- Carries a cart's push handle, since the thin cabinet wall can't. One stands inside each wall.
- Datum: floor under the rear axle; y rearward, z up.
- Foot: welded to a steel deck at z 197.
- Handle: three M8 screws come through the wall from outside, on an 84 mm circle round y −50, z 965, one of them at the top.
- Load for each post: 150 N forward at y 80, z 1177. One post also takes 250 N of leads, hung outside the wall up to 262 mm from the post.
- A 30 mm square steel tube, centred at y −50, z 1053, is welded between the two posts.
- Keep clear of an air filter that ends at y −26 (up to z 445), a Ø60 conduit with its axis at y −140, 20 mm inward of the post's inner face, and the roof at z 1108.
- Baffle: a sheet with its front face at y 15 lies against the post's rear edge and is welded to it.
- 300 needed a year.

The push bends the post most at its foot: 150 N × 980 mm = 147 N m. Filter and baffle leave only 41 mm there, so the leg is 40 mm wide and thickness has to do the rest. At 8 mm the stress is 147,000 / 2,133 = 69 MPa, about a third of S235's yield.

Laser-cut plate suits this, because one flat outline serves both sides of the cart. Above the filter the leg widens into a 125 mm head, which surrounds the three screws and stops short of the conduit.

The M8 threads are tapped straight into the 8 mm plate, one diameter deep, so nobody has to hold a nut inside the cabinet. A Ø50 eye and a three-cornered window lighten the head between its loaded places. The cross tube ties the heads together against the sideways pull of the leads. Even without it, their 66 N m would give 153 MPa in the leg.

The part in CadQuery (millimetres):

```python
"""Side post. Takes the handle's and the hanger's screws through the shell.
Drawn lying flat: x here is the brief's y, y is its z, and the plate's thickness runs along z."""

import cadquery as cq

DECK_TOP, DECK_PLATE = 197, 8
LEG, HEAD, HEAD_FROM, TOP = (-25, 15), (-110, 15), 900, 1070
WINDOW, EYE = ((-80, 900), (-5, 775), (-5, 900)), 50  # they lighten its head
HANDLE_PIVOT, HANDLE_CIRCLE = (-50, 965), 84
THREAD = 8

thick = DECK_PLATE

piece = (
    cq.Workplane("XY")
    .polyline([
        (LEG[0], DECK_TOP),
        (LEG[1], DECK_TOP),
        (HEAD[1], TOP),
        (HEAD[0], TOP),
        (HEAD[0], HEAD_FROM),
        (LEG[0], HEAD_FROM - 140),
    ])
    .close()
    .extrude(thick)
)
piece = piece.edges("|Z and >Y").fillet(5)
piece = piece.edges(cq.selectors.NearestToPointSelector((HEAD[0], HEAD_FROM, thick / 2))).fillet(10)
piece = piece.edges(cq.selectors.NearestToPointSelector((LEG[0], HEAD_FROM - 140, thick / 2))).fillet(40)

window = cq.Workplane("XY").polyline(WINDOW).close().extrude(thick).edges("|Z").fillet(8)
piece = piece.cut(window)

result = (
    piece.faces(">Z")
    .workplane(origin=(*HANDLE_PIVOT, thick))
    .hole(EYE)
    .faces(">Z")
    .workplane(origin=(*HANDLE_PIVOT, thick))
    .polarArray(HANDLE_CIRCLE / 2, 90, 360, 3)
    .hole(THREAD)
)
```
